- 80 a year, two to a furnace: one at the frame's foot, one at mid-height. Between them stand two uprights that carry a loading slide.
- Datum: the rail's centre line and the middle of its length.
- Frame members at both ends: 60 × 60 mm, inner faces 500 mm apart, with two lengthwise slots 15 mm above and below centre that hold M8 screw heads.
- Uprights: 30 × 30 mm, 21 mm left and right of the middle, 15 mm ahead of the centre line, their fronts flush with the rail's. Each has one M8 button-head screw in its end, to be held in the rail and turned with a 5 mm key.
- On top of the upper rail, a tube support: M8 bolts 50 mm either side of the middle, 15 mm before and behind the centre line.
- On its back, a heater slide: M8 screws at ±55 mm, 15 mm above and below centre.
- On the front of both rails, a corner bracket at each end: M8 screws 40 and 70 mm from the end, 15 mm above and below centre.
- On the back of both rails, a plate for the electrics: M5 screws at ±150 mm, 15 mm above centre at the foot and 15 mm below it at mid-height.
- Main load: the tube support lifts with 710 N, 215 mm ahead of the centre line.

Nearly everything bolted to this rail sits on lines 15 mm from its centre. A 60 × 60 profile with two slots a face offers those lines on all four sides, so 6063-T6 profile is sawn to 500 mm, tapped and anodised. The front of a 30 mm upright on the forward slot comes flush with the rail's front.

The only cross holes are two of 6 mm, 229 and 271 mm from one end, running from top to bottom on the forward slot line. Through them a key reaches the uprights' end screws from the far side: from below at the foot, from above at mid-height. Because they go right through and lie evenly about the middle, one piece does both jobs.

The support twists the upper rail with 710 N × 0.215 m = 153 N m, or 76 N m at each end. Four M8 screws, 15 mm before and behind the centre line, hold each end: 76 / (4 × 0.015) = 1.3 kN a screw. Their threads are 25 mm deep. But the screws lie along the rail, so the twist loads them crosswise and doesn't pull on the threads. Each presses up or down on a lip of the frame member's slot, 2 mm thick: 1300 / (8 × 2) = 81 MPa, about half of what 6063-T6 bears before it yields. The corner brackets help, but aren't counted here.

The part in FreeCAD (millimetres):

```python
"""Spine rail, drawn along z from its left end, z = 0; the middle of its length is z = 250.

As fitted, x points to the back and y up. UP and BACK below are the program's own z and y.
"""

import FreeCAD as App
import Part
from FreeCAD import Vector

UP = Vector(0, 0, 1)
DOWN = Vector(0, 0, -1)
BACK = Vector(0, 1, 0)
PROFILE, SLOT, SLOT_LIP, SLOT_DEPTH, CORE_D, KEY_D, END_TAP = 60, 15, 2, 9.25, 6.8, 6, 25
SLOT_MOUTH = 8.2
CORE_BOSS = 11.4
SLOT_ROOM = (16.5, 5)
SLOT_FLOOR = 8
HALF = PROFILE / 2
SLOTS = (-SLOT, SLOT)
CORES = [(a, b) for a in SLOTS for b in SLOTS]
SPAN = 500
INNER_X = SPAN / 2
SPINE_X = 21


def across(size, middle=0):
    return middle - size / 2, middle + size / 2


def mirrored(points):
    """A whole outline from its right half."""
    return [*points, *[(-p[0], *p[1:]) for p in reversed(points)]]


def rods(d, length, starts, way=UP):
    return [Part.makeCylinder(d / 2, length, Vector(*p), way) for p in starts]


def prism(points):
    corners = [Vector(x, y, 0) for x, y in points]
    return Part.Face(Part.makePolygon(corners + corners[:1])).extrude(UP * SPAN)


def make_profile():
    """Light slotted profile, 60 x 60."""
    slot = mirrored([(SLOT_MOUTH / 2, 0), (SLOT_MOUTH / 2, SLOT_LIP), (SLOT_ROOM[0] / 2, SLOT_LIP), (SLOT_ROOM[0] / 2, SLOT_ROOM[1]), (SLOT_FLOOR / 2, SLOT_DEPTH)])
    body = Part.makeBox(PROFILE, PROFILE, SPAN, Vector(-HALF, -HALF, 0))
    body = body.makeFillet(2, [e for e in body.Edges if e.BoundBox.ZLength > SPAN / 2])

    side = [prism([(line + u, HALF - depth) for u, depth in reversed(slot)]) for line in SLOTS]
    side.append(prism([(0, -1), *mirrored([(SLOT, SLOT - 0.4), (5.25, 24.4), (5.25, 28.3)])]))
    pockets = [s.rotated(Vector(0, 0, 0), UP, angle) for angle in (0, 90, 180, 270) for s in side]
    for x in across(PROFILE - 6.8):
        for y in across(PROFILE - 6.8):
            pockets.append(Part.makeBox(3.6, 3.6, SPAN, Vector(x - 1.8, y - 1.8, 0)))
    body = body.cut(pockets)

    starts = [(*c, 0) for c in CORES]
    body = body.fuse(rods(CORE_BOSS, SPAN, starts)).removeSplitter()
    return body.cut(rods(CORE_D, SPAN, starts))


def end_threads(z, way):
    return rods(8, END_TAP, [(*c, z) for c in CORES], way)


def make_cross_rail():
    return make_profile().cut(end_threads(0, UP) + end_threads(SPAN, DOWN))


def make_spine_rail():
    keys = rods(KEY_D, PROFILE, [(-SLOT, -HALF, z) for z in across(2 * SPINE_X, INNER_X)], BACK)
    return make_cross_rail().cut(keys).removeSplitter()


result = make_spine_rail()
Part.show(result)
```
